Please design the driven pulley of the shoulder's belt drive. It runs 1:1 from a 33-tooth motor pulley, on an HTD belt of 5 mm pitch and 14 mm width, at 3,000 rpm.

All distances run outward from the gear's face. The belt's middle is at 34.5 mm. The shaft is 14 mm thick and ends at 48.7 mm with an M5 thread and a 20 mm washer. Its round-ended 5 mm key stands 2 mm proud from 35.5 to 47.5 mm. The pulley must clamp the bearing's inner ring, whose face is at 35 mm and 19 mm across. Around it a circlip's lugs reach in to 20 mm diameter. The fixed bearing neck, 36 mm across, ends at 37.7 mm.

Peak torque is 5.5 N m, and each belt span is set to 120 N. The belt must come off without removing the pulley. 300 a year.

The belt has to run where the bearing neck already is, so the pulley becomes a bell. Its toothed rim, from 27 to 42 mm, reaches back over the neck. The 38 mm hollow leaves 1 mm around the neck and, with its floor at 39 mm, 1.3 mm ahead of it.

Inside, a nose 18.2 mm across passes the circlip's lugs and bears on the inner ring. The hub ends at 49 mm, 0.3 mm beyond the shaft, so the washer clamps the pulley and not the shaft.

The 33 grooves leave 4.5 mm of rim over the hollow. A 55 mm flange guides the belt on the gear's side. The outer side is open, so the belt slips off.

It is turned from aluminium 6061, then grooved and broached. At peak the key presses 5.5 / 0.008 = 690 N on about 14 mm², 49 MPa, which this alloy takes.

The part in build123d (millimetres):

```python
"""J2 pulley."""

import math
from typing import NamedTuple
from build123d import *

LEAD_IN = 0.5
SEAL_SLOPE = math.tan(math.radians(25))
X = Vector(1, 0, 0)
Z = Vector(0, 0, 1)


class Turned(NamedTuple):
    """A turned form: (diameter, z where it ends) for each step outside and inside, rising from start."""
    start: float
    outside: list
    inside: list = ()
    edge: float = LEAD_IN
    cone: tuple = ()  # the diameter and z at which a seal's lead-in begins


def polar(r, angle, centre=(0, 0)):
    return (centre[0] + r * math.cos(math.radians(angle)), centre[1] + r * math.sin(math.radians(angle)))


class Tooth(NamedTuple):
    """A round-tooth belt and its pulleys' grooves."""
    pitch: float
    width: float
    face: float
    flange: float
    hub: float
    back: float  # outside the pitch line
    land: float  # inside it
    groove: tuple  # radius, depth, and the radius of the tips beside it
    cog: tuple  # the belt's tooth: radius, height, and the radius of its roots


HTD5 = Tooth(5, 14, 15, 1.5, 8, 1.17, 0.57, (1.56, 2.16, 0.5), (1.49, 2.06, 0.43))  # HTD 5M
TOOTH_FLANK = 7  # degrees


class Belt(NamedTuple):
    tooth: Tooth
    gear_teeth: int
    motor_teeth: int
    teeth: int

    @property
    def span(self):
        """Distance between the pulleys."""
        free = self.tooth.pitch * (self.teeth - (self.gear_teeth + self.motor_teeth) / 2) / 2
        step = pitch_radius(self.tooth, self.gear_teeth - self.motor_teeth)
        return (free + math.sqrt(free ** 2 - 2 * step ** 2)) / 2


def pitch_radius(tooth, teeth):
    return tooth.pitch * teeth / (2 * math.pi)


def other_leg(span, leg):
    return math.sqrt(span ** 2 - leg ** 2)


BELT2 = Belt(HTD5, 33, 33, 96)


class Input(NamedTuple):
    """An input shaft and its bearings; distances run outward from the circular spline's face."""
    seat: float  # under wave generator and pulley
    collar: float
    seal: tuple  # bore, outside, width
    bearing: tuple  # the same
    wave: float  # where the wave generator's hub ends
    inner: float  # where the bearings begin
    spacer: float  # between them
    teeth: float  # where the pulley's teeth begin
    end: float  # under the washer that holds the pulley
    tooth: Tooth
    key: tuple  # width, length, depth in the shaft
    screw: int
    washer: tuple
    clip: tuple  # groove, thickness

    @property
    def outer(self):
        return self.inner + 2 * self.bearing[2] + self.spacer

    @property
    def land(self):
        """The outside of what bears on an inner ring."""
        return self.bearing[0] + 3.2


BIG_INPUT = Input(14, 17, (17, 30, 7), (15, 28, 7), -17, 9, 12, 27, 49, HTD5, (5, 12, 3), 5, (5.3, 20, 1.2), (29.4, 1.2))
BELL, BELL_FLOOR, BELL_HUB, BELL_RIM = 38, 39, 24, 4  # the pulley reaches back over the neck, so that the belt pulls beside the outer bearing


def eased(points, edge, cone=()):
    """An anticlockwise outline with its outside corners chamfered; at cone the chamfer is a seal's lead-in."""
    out = []
    for a, b, c in zip(points[-1:] + points, points, points[1:] + points[:1]):
        u, v = Vector(*a) - Vector(*b), Vector(*c) - Vector(*b)
        deep = long = min(edge, u.length / 2.5, v.length / 2.5)
        if cone and b[1] == cone[1]:
            deep = b[0] - cone[0] / 2
            long = deep / SEAL_SLOPE
        if b[0] > 0 and v.cross(u).Z > 0:
            out += [(b[0] + w.X * deep, b[1] + w.Y * long) for w in (u.normalized(), v.normalized())]
        else:
            out.append(b)
    return out


def stairs(start, steps):
    ends = [start] + [z for _, z in steps]
    return [(d / 2, z) for k, (d, _) in enumerate(steps) for z in ends[k:k + 2]]


def half_sections(form):
    """A turned form's half section, as an outline of (radius, z)."""
    inside = form.inside or [(0, form.outside[-1][1])]
    return eased(stairs(form.start, form.outside) + stairs(form.start, inside)[::-1], form.edge, form.cone)


def revolved(points):
    """The solid that an outline of (radius, z) sweeps about z."""
    return Solid.revolve(Face(Wire.make_polygon([(r, 0, z) for r, z in points])), 360, Axis.Z)


def tube(inner, outer, z0, z1):
    return revolved([(inner / 2, z0), (outer / 2, z0), (outer / 2, z1), (inner / 2, z1)])


def block(x0, x1, y0, y1, z0, z1):
    return Solid.make_box(abs(x1 - x0), abs(y1 - y0), abs(z1 - z0), Plane((min(x0, x1), min(y0, y1), min(z0, z1))))


def cutters(patterns):
    """What the holes take away; a seat has a lead-in."""
    out = []
    for h in patterns.values():
        r = h.d / 2
        mouth = [(r + LEAD_IN, 0), (r, -LEAD_IN)] if h.kind == "bored" else [(r, 0)]
        depth = h.depth + (0.6 if h.through else 0)
        tool = revolved([(0, 0), *mouth, (r, -depth), (0, -depth)])
        out += [Plane(p, z_dir=h.out).location * tool for p in h.at]
    return out


def turned(form, holes=None, *others):
    """A turned piece with its holes and other cuts."""
    with BuildPart() as piece:
        with BuildSketch(Plane.XZ):
            Polygon(*half_sections(form), align=None)
        revolve(axis=Axis.Z)
        if holes or others:
            add([*cutters(holes or {}), *others], mode=Mode.SUBTRACT)
    return piece.part


def tip_diameter(tooth, teeth):
    return round(2 * (pitch_radius(tooth, teeth) - tooth.land), 2)


def groove_points(form, rim):
    """Nine points across a groove on the x axis, in a rim of this radius: rounded tip, flank, bottom, flank, rounded tip."""
    (r, depth, tip), outward, aside = form, Vector(*polar(1, TOOTH_FLANK)), Vector(*polar(1, 90 + TOOTH_FLANK))
    foot = X * (rim - depth + r) + aside * r
    off = foot.dot(aside) + tip
    centre = aside * off + outward * other_leg(rim - tip, off)
    half = [centre + v.normalized() * tip for v in (centre, centre.normalized() - aside, -aside)] + [foot]
    return [*half, X * (rim - depth), *(Vector(p.X, -p.Y) for p in half[::-1])]


def groove_edges(points):
    return [Edge.make_three_point_arc(*points[k:k + 3]) if k % 3 == 0 else Edge.make_line(*points[k:k + 2]) for k in (0, 2, 3, 5, 6)]


def grooves(tooth, teeth, z):
    """The gaps between a pulley's teeth, from z upward; the first points along x."""
    points = groove_points(tooth.groove, tip_diameter(tooth, teeth) / 2)
    with BuildLine() as outline:
        add(groove_edges(points))
        Polyline(points[-1], points[-1] + X, points[0] + X, points[0])
    with BuildPart() as gaps:
        with BuildSketch(Plane.XY.offset(z)):
            with PolarLocations(0, teeth):
                add(Face(outline.wire()))
        extrude(amount=tooth.face)
    return gaps.solids()


def keyway_top(shaft):
    return shaft.seat / 2 - shaft.key[2] + shaft.key[0] + 0.2


def keyed_form(shaft, teeth):
    """Its nose bears on the inner ring, inside the circlip."""
    tooth, tip = shaft.tooth, tip_diameter(shaft.tooth, teeth)
    front = shaft.teeth + tooth.face
    rim = [(round(tip + 4), shaft.teeth), (tip, front)]
    if shaft is BIG_INPUT:
        return Turned(shaft.teeth - BELL_RIM, [*rim, (BELL_HUB, shaft.end)], [(BELL, shaft.outer), (shaft.seat, shaft.end)], 0.3)
    return Turned(shaft.outer, [(shaft.land, shaft.teeth - tooth.flange), *rim], [(shaft.seat, shaft.end), (shaft.washer[1] + 1, front)], 0.2)


def numbers(vector):
    return [round(v, 4) for v in vector]


def point(place, *xyz):
    return (place * Pos(*xyz)).position


def way(place, direction):
    return point(place, *direction) - place.position


def step(names, place, direction=Z, travel=60):
    return [{"put": names, "from": numbers(way(place, direction)), "travel": travel}]


shaft = BIG_INPUT
teeth = BELT2.gear_teeth

keyway = block(0, keyway_top(shaft), -shaft.key[0] / 2, shaft.key[0] / 2, shaft.outer, shaft.end)
hollow = [tube(shaft.land, BELL, shaft.outer - 1, BELL_FLOOR)] if shaft is BIG_INPUT else []

result = turned(keyed_form(shaft, teeth), None, keyway, *hollow, *grooves(shaft.tooth, teeth, shaft.teeth))
```
